- Fills out the ankle of an artificial leg between foot and shin, under a sock.
- Datum: height above the floor.
- Below, it continues a foot shell that ends at 77 mm, where it is about 66 mm wide and 110 mm long.
- Above, it meets a clear plastic tube, 50 mm outside, whose lower end stands at 190 mm.
- Inside is the ankle's coupling, 44 mm across. Its four set screws sit about 91 mm up, and a dealer must reach them with a key.
- The foot can be tilted 6° or more on that coupling, and the cuff has to follow.
- It carries no load, but moves a little at each step.
- Needed: 150 a year.

A rigid ankle would have to be remade for every alignment, so this one is soft foam that simply bends along. It is foamed round a last and peeled off. The wall is 3.2 mm: thick enough to keep the ankle's shape under a sock, thin enough to fold.

It starts at 77 mm with the shell's own outline and narrows to 55 mm across at the top, at 215 mm. There its bore is 48.6 mm, which is 1.4 mm less than the tube. Stretched over the tube's last 25 mm, it stays up without any fastener. To reach the set screws, the dealer pushes it up the tube and draws it down again afterwards.

The part in CadQuery (millimetres):

```python
"""Foot cuff."""

from math import cos, hypot, radians, sin
import cadquery as cq


def polar(length, angle, start=(0, 0)):
    return (start[0] + length * cos(radians(angle)), start[1] + length * sin(radians(angle)))


FOOT = [(12, -34, 34, -190, 54, 2.8, 0.2), (20, -39, 39, -198, 61, 2.8, 0.2), (29, -40, 40, -196, 63, 2.8, 0.2), (38, -39, 39, -168, 64, 2.8, 0.17), (47, -38, 38, -125, 63, 2.8, 0.12),
        (60, -36, 36, -90, 59, 2.7, 0.06), (76, -33, 33, -58, 52, 2.5, 0), (92, -31.5, 31.5, -42, 44, 2.3, 0), (110, -30.5, 30.5, -35, 37, 2.1, 0), (150, -28, 28, -29, 30, 2, 0),
        (190, -27.5, 27.5, -27.5, 27.5, 2, 0), (228, -27.5, 27.5, -27.5, 27.5, 2, 0)]
SHELL_TOP = 77
FOOT_CUFF_TOP = 215
FOOT_CUFF_WALL = 3.2


def eased(rows, marks, where):
    """The row at a place between the marks, on curves that pass through all rows and never overshoot them."""
    rates = [[(v - u) / (t - s) for u, v in zip(a, b)] for a, b, s, t in zip(rows, rows[1:], marks, marks[1:])]
    slopes = [rates[0], *([2 * p * q / (p + q) if p * q > 0 else 0 for p, q in zip(a, b)] for a, b in zip(rates, rates[1:])), rates[-1]]
    k = min(max(sum(m <= where for m in marks), 1), len(rows) - 1) - 1
    h = marks[k + 1] - marks[k]
    t = (where - marks[k]) / h
    return [(1 + 2 * t) * (1 - t) ** 2 * a + t * (1 - t) ** 2 * h * p + t * t * (3 - 2 * t) * b + t * t * (t - 1) * h * q for a, b, p, q in zip(rows[k], rows[k + 1], slopes[k], slopes[k + 1])]


def girth(z, x0, x1, y0, y1, fullness, egg=0.0, count=28):
    """Points round one row, from the back; fullness 2 is an ellipse, 4 nearly square."""
    points = []
    for k in range(count):
        u, v = polar(1, 97 + 360 * k / count)
        reach = (abs(u) ** fullness + abs(v) ** fullness) ** (-1 / fullness)
        points.append(cq.Vector((x0 + x1) / 2 + (x1 - x0) / 2 * u * reach * (1 - egg * v * reach), (y0 + y1) / 2 + (y1 - y0) / 2 * v * reach, z))
    return points


def sculpted(rows, grow=0.0, past=(0, 0), count=22):
    """A loft through the rows, grown square to its skin; past moves its lower and upper end outward."""
    marks = [0]
    for a, b in zip(rows, rows[1:]):
        marks.append(marks[-1] + hypot(b[0] - a[0], sum(abs(v - u) for u, v in zip(a[1:5], b[1:5])) / 3))
    grid = [girth(*eased(rows, marks, marks[-1] * i / (count - 1))) for i in range(count)]
    wires = []
    for i, ring in enumerate(grid):
        below, above = grid[max(i - 1, 0)], grid[min(i + 1, count - 1)]
        points = [p + (ring[(j + 1) % len(ring)] - ring[j - 1]).cross(above[j] - below[j]).normalized() * grow for j, p in enumerate(ring)]
        if i in (0, count - 1):
            level = sum(p.z for p in points) / len(points) + (past[1] if i else -past[0])
            points = [cq.Vector(p.x, p.y, level) for p in points]
        edge = cq.Edge.makeSpline(points, periodic=True, parameters=list(range(len(points) + 1)))
        wires.append(cq.Wire.assembleEdges([edge]))
    return cq.Workplane(obj=cq.Solid.makeLoft(wires))


# a soft gaiter that follows the foot's alignment, and is pushed up the clear tube to set it
cuff = (
    cq.Workplane("XY", origin=(0, 0, SHELL_TOP))
    .rect(200, 200)
    .extrude(FOOT_CUFF_TOP - SHELL_TOP)
    .intersect(sculpted(FOOT, count=34))
    .cut(sculpted(FOOT, -FOOT_CUFF_WALL, past=(0, FOOT_CUFF_WALL), count=34))
)

result = cuff
```
